We need a carrier for a battery block 138 by 229 and 208 high, 8.2 kg, which people lift out of a tug by hand. Datum: centre of the carrier's underside, x along the 138, y along the 229.

Outside, it slides between guides set to 149 by 240, with 1.5 play a side. They reach up to 128. Inside, foam strips 2 thick when squeezed lie round the block.

A strap over the block carries the handle and ends in flat feet, 60 wide, with their undersides at height 140. They take M5 screws at x ±17, y ±140, and need clinch nuts (6.4 holes) under them. The nuts must pass above the guides.

The end at −y carries a plug on studs at height 105; the other end a fuse on studs at 72 and 104. The full load is 11.5 kg; count it double for jerks. 80 a year.

The guides and the foam fix the plan: 146 by 237 outside, and 142 by 233 inside with 2 mm sheet. DC01 folds well at a 2 mm radius, and one laser-cut blank gives floor, walls and ears. The corners stay open, so there is nothing to weld or grind there.

The walls are 128 high. They hold the block well above its middle and give the plug's and the fuse's studs flat metal up to 105.

In the middle of each end wall an ear, 60 wide, rises to 138 and turns outward to y = 150, with two 6.4 holes for the clinch nuts. The 138 is its underside; its top, at 140, meets the strap's foot. At that height ear and nuts clear the guides.

Doubled, the load is 226 N, or 113 N an ear. It acts 22.5 from the wall: 113 × 22.5 / 40 = 64 MPa, which the soft sheet bears. Powder coating closes the cut edges.

The model, in build123d:

```python
"""Battery tray."""

import math
from build123d import *

def sin(degrees):
    return math.sin(math.radians(degrees))


def tan(degrees):
    return math.tan(math.radians(degrees))


def corners_of(x, y):
    return [(-x, -y), (x, -y), (x, y), (-x, y)]


SIDES = (-1, 1)
CLINCH = {4: (5.4, 7.9, 2), 5: (6.4, 8.7, 2), 6: (8.7, 11, 4)}  # clinch nuts: hole, outside, height
WELD_GAP = 0.15
BLOCK = (138, 229, 208)  # LiFePO4, 25.6 V 36 Ah, in a 22NF case
TRAY_T = 2
LINER_GAP = 2
TRAY_HALF, TRAY_WALL_Z, EAR_Z = [size / 2 + LINER_GAP + TRAY_T for size in BLOCK[:2]], 128, 138
STRAP_W = 60
STRAP_HALF = 150
STRAP_SCREW_Y = 140
STRAP_SCREWS = corners_of(17, STRAP_SCREW_Y)


def rod(d, low, high, place=Pos(), mode=Mode.ADD):
    with Locations(place * Pos(0, 0, (low + high) / 2)):
        Cylinder(d / 2, high - low, mode=mode)


def pierce(d, places, depth=6):
    for place in places:
        rod(d, -depth, depth, place, Mode.SUBTRACT)


def folded(panels, t, radii=None):
    """Sheet metal from its flats, each given by its corners on one face, the first anticlockwise as seen from that face.

    A flat is bent from the first earlier one with which it shares an edge, on an inner radius of t or radii[its number].
    Any other edge that it shares is a seam, where it stops short of its neighbour.
    """
    panels = [[Vector(p) for p in panel] for panel in panels]
    rim = lambda panel: list(zip(panel, panel[1:] + panel[:1]))
    meets = []
    for k, panel in enumerate(panels):
        shared = [(n, a, b) for n in range(k) for a, b in rim(panels[n]) if (a, b) in rim(panel) or (b, a) in rim(panel)]
        if shared and shared[0][1:] in rim(panel):
            panel.reverse()
        meets += [(n, k, a, b, order == 0) for order, (n, a, b) in enumerate(shared)]
    normals = [sum((a.cross(b) for a, b in rim(panel)), Vector()).normalized() for panel in panels]
    flats = [Face(Wire.make_polygon(panel)) for panel in panels]

    def set_back(k, a, b, depth):
        along = (b - a).normalized()
        inward = normals[k].cross(along)
        a, b = a - along * t, b + along * t
        flats[k] = flats[k].cut(Face(Wire.make_polygon([a - inward, b - inward, b + inward * depth, a + inward * depth]))).faces().sort_by(SortBy.AREA)[-1]
        return inward * depth

    bends = []
    for n, k, a, b, is_bend in meets:
        angle, radius = normals[n].get_angle(normals[k]), (radii or {}).get(k, t)
        convex = normals[n].cross(normals[k]).dot(b - a) > 0
        if is_bend:
            depth = (radius + t * convex) * tan(angle / 2)
            bends.append((n, k, a, b, set_back(n, a, b, depth), set_back(k, b, a, depth), angle, -radius - t if convex else radius))
        else:
            set_back(k, b, a, t * sin(angle) + WELD_GAP)
    solids = [Solid.extrude(flat, normal * -t) for flat, normal in zip(flats, normals)]
    for n, k, a, b, back_n, back_k, angle, centre in bends:
        along = (b - a).normalized()
        runs = [[(Vector(v) - a).dot(along) for v in flats[i].vertices() if (Vector(v) - a - back).cross(along).length < 1e-4] for i, back in ((n, back_n), (k, back_k))]
        start, end = (a + back_n + along * s for s in (max(map(min, runs)), min(map(max, runs))))
        edge = Face(Wire.make_polygon([start, end, end - normals[n] * t, start - normals[n] * t]))
        solids.append(Solid.revolve(edge, angle, Axis(start + normals[n] * centre, along if centre < 0 else -along)))
    return solids[0].fuse(*solids[1:], tol=1e-4)


x, y = TRAY_HALF
ear, wall, lip = STRAP_W / 2, x - 5, y - 5
panels = [[(*at, 0) for at in ((-wall, y), (wall, y), (wall, lip - 3), (x, lip - 3), (x, 3 - lip), (wall, 3 - lip), (wall, -y), (-wall, -y), (-wall, 3 - lip), (-x, 3 - lip), (-x, lip - 3), (-wall, lip - 3))]]
for side in SIDES:
    panels.append([(side * x, v, z) for v, z in ((3 - lip, 0), (lip - 3, 0), (lip - 3, TRAY_WALL_Z), (3 - lip, TRAY_WALL_Z))])
    panels.append([(u, side * y, z) for u, z in ((-wall, 0), (wall, 0), (wall, TRAY_WALL_Z), (ear, TRAY_WALL_Z), (ear, EAR_Z), (-ear, EAR_Z), (-ear, TRAY_WALL_Z), (-wall, TRAY_WALL_Z))])
    panels.append([(u, side * v, EAR_Z) for u, v in ((ear, y), (-ear, y), (-ear, STRAP_HALF), (ear, STRAP_HALF))])
with BuildPart() as tray:
    add(folded(panels, TRAY_T))
    pierce(CLINCH[5][0], [Pos(*at, EAR_Z) for at in STRAP_SCREWS])

result = tray.part
```
